A sensor hoop stands on a robotic mower, and people push the machine by it. One brace on each side runs from the hoop's leg back and down to the floor.

Datum: the leg's axis at the floor's top face.

- Foot: 463 mm behind and 93 mm inboard. A plug with a 4 mm flange and a 35.4 mm spigot sits between brace and floor. Its top is 18 mm above the floor, and an M8 screw from below closes its bore.
- Top: a yoke on the leg with cheeks 40 mm apart, pointing at the foot. Two M6 screws cross it 48 and 74 mm from the leg's axis, 331.5 and 324.7 mm up, each in an Ø11.8 sleeve through the brace.
- A paint box stands inboard: keep within 111 mm of the leg's line as far as 430 mm back.
- Load: 250 N along the machine at each foot.
- Outdoors, in reach of hands. 600 a year.

One bend is enough: down a gentle slope from the yoke, then straight to the floor. All of it lies in one upright plane through leg and foot, so the bender needs no twist and the same tube serves left and right.

The tube is 40 × 2 mm in S235. Its outside fills the yoke's 40 mm gap, and its 36 mm bore takes the plug's spigot. It starts 30 mm from the leg's axis, falls at 14.6° in line with the two screws, and turns down by 75° on an 80 mm radius. The slope carries it past the box with about 4 mm to spare.

Bending is greatest at the lower screw: 250 × 325 / 2,160 mm³ = 38 MPa. The 12 mm holes there run across the tube at mid-height, where bending stress is least. Sleeves welded into them stop the screws from crushing the wall. The stay is powder coated after its sleeves and plug are welded in.

Rain gets in at the stay's open upper end, between the yoke's cheeks, and would stand on the plug. A 5 mm drain hole through the rear wall, centred 20 mm above the floor, lets it out: the hole's lower edge is 17.5 mm up, 0.5 mm below the plug's top. It lies in the stay's own plane, so it suits left and right, and bending there is only 250 × 20 / 2,160 mm³ = 2 MPa.

The part in CadQuery (millimetres):

```python
"""Stay. x runs level from the leg's axis toward the foot; z runs up from the ground, 368 below the floor's top face."""

from math import cos, hypot, radians, sin, tan
import cadquery as cq

CLEAR = {3: 3.4, 4: 4.5, 5: 5.5, 6: 6.6, 8: 9, 10: 11, 12: 13}  # clearance holes
FLOOR_Z = 368
SOCKET_X = 328
SOCKET_Y = -320
STAY_D, STAY_WALL, STAY_FOOT, STAY_BEND, STAY_Z, STAY_FALL, STAY_START = 40, 2, (235, 143), 80, 712, 14.6, 30
STAY_RUN = hypot(SOCKET_X - STAY_FOOT[0], STAY_FOOT[1] - SOCKET_Y)
STAY_BOLTS, STAY_PLUG_H, STAY_SLEEVE = (48, 74), 4, (CLEAR[6], 11.8, STAY_D)
STAY_DRAIN_D, STAY_DRAIN_H = 5, 20  # its lower edge lies just below the plug's top, 18 above the floor


def tand(angle):
    return tan(radians(angle))


STAY_HOLES = [(x, STAY_Z - x * tand(STAY_FALL)) for x in STAY_BOLTS]

STAY_KNEE_Z = STAY_Z - STAY_RUN * tand(STAY_FALL)
STAY_START_Z = STAY_Z - STAY_START * tand(STAY_FALL)
STAY_DIR = (cos(radians(STAY_FALL)), -sin(radians(STAY_FALL)))
STAY_TANGENT = STAY_BEND * tand((90 - STAY_FALL) / 2)  # from the knee's corner to each end of the bend

path = (
    cq.Workplane("XZ")
    .moveTo(STAY_START, STAY_START_Z)
    .lineTo(STAY_RUN - STAY_TANGENT * STAY_DIR[0], STAY_KNEE_Z - STAY_TANGENT * STAY_DIR[1])
    .tangentArcPoint((STAY_RUN, STAY_KNEE_Z - STAY_TANGENT), relative=False)
    .lineTo(STAY_RUN, FLOOR_Z + STAY_PLUG_H)
)

stay = (
    cq.Workplane(cq.Plane((STAY_START, 0, STAY_START_Z), (0, 1, 0), (STAY_DIR[0], 0, STAY_DIR[1])))
    .circle(STAY_D / 2)
    .circle(STAY_D / 2 - STAY_WALL)
    .sweep(path)
)

bolt_holes = (
    cq.Workplane("XZ")
    .pushPoints(STAY_HOLES)
    .circle((STAY_SLEEVE[1] + 0.2) / 2)
    .extrude(STAY_D, both=True)
)

# drain, through the rear wall only
drain = (
    cq.Workplane("YZ", origin=(STAY_RUN + STAY_D / 2, 0, FLOOR_Z + STAY_DRAIN_H))
    .circle(STAY_DRAIN_D / 2)
    .extrude(6, both=True)
)

result = stay.cut(bolt_holes).cut(drain)
```
